If a lift chain on a stacker goes slack, a spring pulls its threaded anchor down and a switch notices. This sleeve goes round the anchor's stud, guides it and ends that movement.

Heights are from the underside of the lug that the anchor passes through:
- The lug is 40 mm thick, with a 22.5 mm hole, widened to 31 mm from height 0 to 19 mm as the spring's seat.
- The stud is M16. A flag plate below the lug and a nut above it hold the sleeve between them. With the chain tight, the flag lies against the underside.
- A slack anchor must drop 6 mm and then stop on the lug's top.
- The spring surrounds the sleeve from height 0 to 19 mm, has an inside diameter of 23.4 mm, and pushes down with 150 to 220 N.
- The chain's pull goes through the flag, not the sleeve.
- 60 a year.

Free movement matters more than strength here: a sleeve that jams would hide a slack chain. The outside is 22 mm, which leaves 0.5 mm in the lug's hole and 1.4 mm inside the spring. The 17 mm bore slips over the M16 stud.

Length sets the travel. The plain part is 46 mm long, the lug's 40 plus the 6 mm of drop. Above it comes a flange, 30 mm in diameter and 3 mm thick. When the chain slackens, the flange lands on the lug after exactly 6 mm and carries only the spring's last 150 N and the anchor's weight.

I turn it from C45 bar, drilled through, parted off and faced. The lower outside edge has a 0.5 mm chamfer, so it enters the hole easily.

The model, in build123d:

```python
"""Lug sleeve."""

from build123d import *

TIE_T = 40
WASHER_T = 3
SLACK = 6
SLEEVE_D = 22
SLEEVE_BORE = 17
SLEEVE_FLANGE = 30


def outline(plane, corners):
    """A sketch on plane through corners (u, v), or (u, v, radius) for a rounded one."""
    with BuildSketch() as sketch:
        Polygon(*(c[:2] for c in corners), align=None)
        for u, v, radius in (c for c in corners if len(c) == 3):
            fillet(sketch.vertices().sort_by_distance((u, v, 0))[0], radius)
    return Plane(plane) * sketch.sketch if isinstance(plane, Location) else plane * sketch.sketch


def turned(corners, axis=Axis.Z, mode=Mode.ADD):
    """Revolves corners (radius, length) about z, or about x."""
    revolve(outline(Plane.XZ, corners if axis == Axis.Z else [(c[1], c[0], *c[2:]) for c in corners]), axis, mode=mode)


plate = TIE_T

bore, r, flange, top = SLEEVE_BORE / 2, SLEEVE_D / 2, SLEEVE_FLANGE / 2, plate + SLACK
with BuildPart() as sleeve:
    turned([(bore, 0), (r - 0.5, 0), (r, 0.5), (r, top), (flange, top), (flange, top + WASHER_T), (bore, top + WASHER_T)])

result = sleeve.part
```
